Between two axle gears of a crawler's side drive, an intermediate gear has to pass the torque on and keep both axles turning the same way. Its fixed pin is 10 mm in diameter. The axle gears have 38 teeth of module 1.5 at a 20 degree pressure angle, are 8 mm wide, and stand 63 mm to either side of the pin, with their teeth from 1.5 to 9.5 mm above the pocket's floor. The greased pocket is 10 mm deep and has a radius of 37 mm round the pin. With one wheel jammed, each mesh carries 840 N and the pin 1,700 N, in both directions of travel. Speed is about 38 rpm. The crawlers take 800 of these gears a year.

The centre distance settles the teeth: 2 x 63 / 1.5 - 38 = 46. The tip diameter is then 72 mm, which leaves 1 mm to the pocket's wall. The gear is 8 mm wide like its mates. At 840 N the tooth root sees about 840 / (8 x 1.5 x 0.4) = 175 MPa, reversed at every turn because an idler's teeth are loaded on both flanks. Case-hardened 16MnCr5 carries that and resists wear.

The blank is turned, drilled and hobbed, then hardened, and the bore is ground last so that it runs true. The 13.98 mm bore takes a pressed 10 x 14 mm bronze bush; on 9.8 mm of length, 1,700 N gives 17 MPa. Six 13 mm holes lighten the web and leave about 6 mm under the teeth and round the bore.

CAD program (CadQuery, mm):

```python
"""Idler. z = 0 is its face toward the pocket's floor, 1.5 mm above that floor; the bore's lead-in is on the other face."""

import math
import cadquery as cq

LEAD = 0.5  # lead-in of the bore
TIGHT = 0.02
MODULE = 1.5
IDLER_TEETH = 46
GEAR_W = 8
BACKLASH = 0.12
IDLER_BUSH = 14
IDLER_HOLE = 13
IDLER_PCD = 40


def flank(module, teeth, backlash):
    """Root, start, middle and tip of an involute flank of 20 degrees, as (radius, half angle)."""
    pitch = module * teeth / 2
    base, root, tip = pitch * math.cos(math.radians(20)), pitch - 1.25 * module, pitch + module
    involute = lambda r: math.tan(math.acos(min(base / r, 1))) - math.acos(min(base / r, 1))
    half = lambda r: (math.pi * module - backlash) / (4 * pitch) + involute(pitch) - involute(r)
    return [(r, half(r)) for r in (root, max(base, root + 0.2 * module), pitch, tip)]


def spur(module, teeth, backlash):
    """Outline of a spur gear with a tooth on +x."""
    (root, a0), (low, a1), (pitch, a2), (tip, a3) = flank(module, teeth, backlash)
    step = 2 * math.pi / teeth
    outline = cq.Workplane("XY").moveTo(root * math.cos(a0), -root * math.sin(a0))
    for k in range(teeth):
        p = lambda r, a: (r * math.cos(a + k * step), r * math.sin(a + k * step))
        outline = (
            outline.lineTo(*p(low, -a1))
            .threePointArc(p(pitch, -a2), p(tip, -a3))
            .threePointArc(p(tip, 0), p(tip, a3))
            .threePointArc(p(pitch, a2), p(low, a1))
            .lineTo(*p(root, a0))
            .threePointArc(p(root, step / 2), p(root, step - a0))
        )
    return outline.close()


bore = IDLER_BUSH - TIGHT

result = (
    spur(MODULE, IDLER_TEETH, BACKLASH)
    .extrude(GEAR_W)
    .faces(">Z")
    .workplane(origin=(0, 0, GEAR_W))
    .cskHole(bore, bore + 2 * LEAD, 90)
    .faces(">Z")
    .workplane(origin=(0, 0, GEAR_W))
    .polarArray(IDLER_PCD / 2, 0, 360, 6)
    .hole(IDLER_HOLE)
)
```
